Buoyancy inside a double-walled thruster duct, where every gram of lift counts. Heights run along the duct's axis from its motor end; angles run round it from the lamp, with the supporting arm at 90°.
- At least 12 g of lift in fresh water, after pressing at 1.5 MPa.
- Inside: it is bonded to a removable liner, whose outer radius grows from 32.0 to 32.35 mm toward the far end. Below 20.5 mm it has springy tongues, 10 mm wide, at 60°, 180° and 300°; they catch it in the duct and must stay free to bend inward. A slot in it at 240°, up to 22.3 mm, takes a spoke of the motor's base.
- Outside: the duct's wall, radius 36.8 mm or more.
- Ends: the liner's rim at 48.5 mm, and screw heads up to 12.7 mm.
- Round the duct: ribs 1.9 mm thick at 130° and 334°. Lamp and motor wires use the sector between them that holds the arm, and it must stay free.
- 4,000 a year.

The free space is a curved strip, so I cut a flat one from 4 mm closed-cell PVC sheet and bend it hot. At this size that saves a mould.

The inner radius is 32.38 mm, so it slips over the liner's thick end, and glue fills the gap from 23 mm upward. Below that the foam stays unglued: glue there would lock two of the liner's tongues and run into the spoke's slot. The outside then lies at 36.38 mm, 0.4 mm clear of the duct's wall when the liner is pulled out with the foam on it.

It wraps 198 degrees, from 133° to 331°, just short of both ribs. Along the axis it runs from 13.5 mm, 0.8 mm above the screw heads, to the rim at 48.5 mm.

That makes 16.6 cm³. With foam of 200 kg/m³ the lift is 13 g.

CAD program (CadQuery, mm):

```python
"""Front float. z is the height in the duct; x points to the middle of the strip, which lies 232 degrees round from the lamp."""

import math
import cadquery as cq

MOULD_DRAFT = 0.6
LIFT_L = 54
RIM_H = 5.5
LINER_R = 31.9
FOAM_T, FOAM_Z = 4, 13.5  # foam between the duct's walls


def tan(degrees):
    return math.tan(math.radians(degrees))


DRAFT = tan(MOULD_DRAFT)


def float_r(length):
    return LINER_R + (length - 2 * RIM_H) * DRAFT + 0.03


length, wrap = LIFT_L, 198
inner = float_r(length)
end = length - RIM_H
section = [(inner, FOAM_Z), (inner + FOAM_T, FOAM_Z), (inner + FOAM_T, end), (inner, end)]
foam = (
    cq.Workplane("XZ")
    .polyline(section)
    .close()
    .revolve(wrap, (0, 0, 0), (0, 1, 0))
    .rotate((0, 0, 0), (0, 0, 1), -wrap / 2)
)

result = foam
```
